Two batteries of 5 kg stand one behind the other in an outdoor robot and must stay there when it jolts or tips over. Design what holds them down; 30 a year.

From the batteries' common middle (x across, y along) and from the top of the two cross members that flank them:
- The batteries reach to y ±131.3 and to 129 mm above the cross members.
- Each cross member offers a flat seat 50 mm wide, from y ±141 to ±167, with an M6 nut at x 0, y ±156.
- A foam pad, 190 mm long, 38 mm wide and 10 mm thick, lies on the batteries and should be squeezed by about a third.
- Upward load: 300 N, three times the batteries' weight, through the pad.
- Live terminals begin at x ±63. A cable crosses 25 mm above the batteries.
- It comes off with one spanner, from above.

One bridge over both batteries needs only two bolts. I fold it from 2 mm 5052 aluminium: a top, two legs and two feet with 6.6 mm holes. The legs stand 270 mm apart inside, 3.7 mm clear of each battery's end. The top's underside is 135.3 mm above the seats, so the pad is squeezed from 10 to 6.3 mm.

A flat strap would fail. The pad's 300 N bend the top with 150 N × (135 - 47.5) mm = 13 N m, and a section of 40 × 2 mm would see about 490 MPa, against a yield near 190. I therefore turn up a rib along each edge, 13 mm high and 236 mm long, which brings the stress down to about 75 MPa in the middle and 95 where the ribs end.

The ribs stand 19 mm above the batteries, under the cable. Across them the strap is 48 mm wide, so it stays 39 mm from the terminals. With six bends in all, it is left bare, as it sits indoors.

CAD program (FreeCAD, mm):

```python
"""Battery strap."""

import math
import FreeCAD as App
import Part
from FreeCAD import Vector

SHEET, THIN = 3.2, 2  # chassis and shell; deck, strap and lamp brackets
THIN_BEND_R = 2
CLEAR = {3: 3.4, 4: 4.5, 5: 5.5, 6: 6.6, 8: 9}  # ISO 273 medium holes
FLOOR_Z = 120
FLOOR_IN = FLOOR_Z + SHEET
MEMBER_Y = 134
MEMBER_H = 42
MEMBER_W = 33
STRAP_BOLT_Y = 156
BATTERY = (196, 131, 168)
MAT_T = 3
PAD_GAP = 6.3
STRAP_W = 40
STRAP_RIB_L = 236
STRAP_RIB_H = 13
BATTERY_Z = FLOOR_IN + MAT_T
BATTERY_TOP = BATTERY_Z + BATTERY[2]
Z = Vector(0, 0, 1)


def bent_section(points, t, radius):
    """The section of a bent sheet. The points run along one face, with the metal to their left; a third figure is that corner's inside radius."""
    line = [Vector(p[0], p[1], 0) for p in points]
    ways = [(b - a).normalize() for a, b in zip(line, line[1:])]
    faces, starts, ends = [], [], []
    for off in (0, t):
        edges, last = [], line[0] + Z.cross(ways[0]) * off
        starts.append(last)
        for point, corner, a, b in zip(points[1:], line[1:], ways, ways[1:]):
            hand, inside = math.copysign(1, a.cross(b).z), (*point, radius)[2]
            r = inside + t if hand > 0 else inside
            centre = corner - a * (r * math.tan(a.getAngle(b) / 2)) + Z.cross(a) * (hand * r)
            arc = [centre - Z.cross(w) * (hand * r - off) for w in (a, (a + b).normalize(), b)]
            edges += [Part.LineSegment(last, arc[0]).toShape(), Part.Arc(*arc).toShape()]
            last = arc[2]
        ends.append(line[-1] + Z.cross(ways[-1]) * off)
        faces.append(edges + [Part.LineSegment(last, ends[-1]).toShape()])
    near, far = faces
    return Part.Face(Part.Wire([*near, Part.LineSegment(*ends).toShape(), *reversed(far), Part.LineSegment(*starts).toShape()]))


def mirrored(half):
    """A run of points from y > 0, completed about the middle."""
    return [(-a, b) for a, b in reversed(half)] + half


STRAP_Z = FLOOR_IN + MEMBER_H
STRAP_H = BATTERY_TOP + PAD_GAP - STRAP_Z

leg, toe, rib = MEMBER_Y + 1, MEMBER_Y + MEMBER_W, STRAP_W / 2 + THIN + THIN_BEND_R

section = bent_section(mirrored([(leg, STRAP_H), (leg, 0), (toe, 0)]), THIN, THIN_BEND_R)
section.Placement = App.Placement(Vector(-STRAP_W / 2, 0, 0), App.Rotation(Vector(1, 1, 1), 120))
strap = section.extrude(Vector(STRAP_W, 0, 0))
corners = [e for e in strap.Edges if abs(e.CenterOfMass.y) > toe - 0.01 and e.Length < THIN + 0.01]
strap = strap.makeFillet(5, corners)

# two ribs keep it from bowing on its pad
section = bent_section(mirrored([(rib, STRAP_H), (rib, STRAP_H + STRAP_RIB_H)]), THIN, THIN_BEND_R)
section.Placement = App.Placement(Vector(0, -STRAP_RIB_L / 2, 0), App.Rotation(Vector(1, 0, 0), 90))
strap = strap.fuse(section.extrude(Vector(0, STRAP_RIB_L, 0))).removeSplitter()

for y in (-STRAP_BOLT_Y, STRAP_BOLT_Y):
    strap = strap.cut(Part.makeCylinder(CLEAR[6] / 2, 4 * THIN, Vector(0, y, -2 * THIN)))

result = strap
Part.show(result)
```
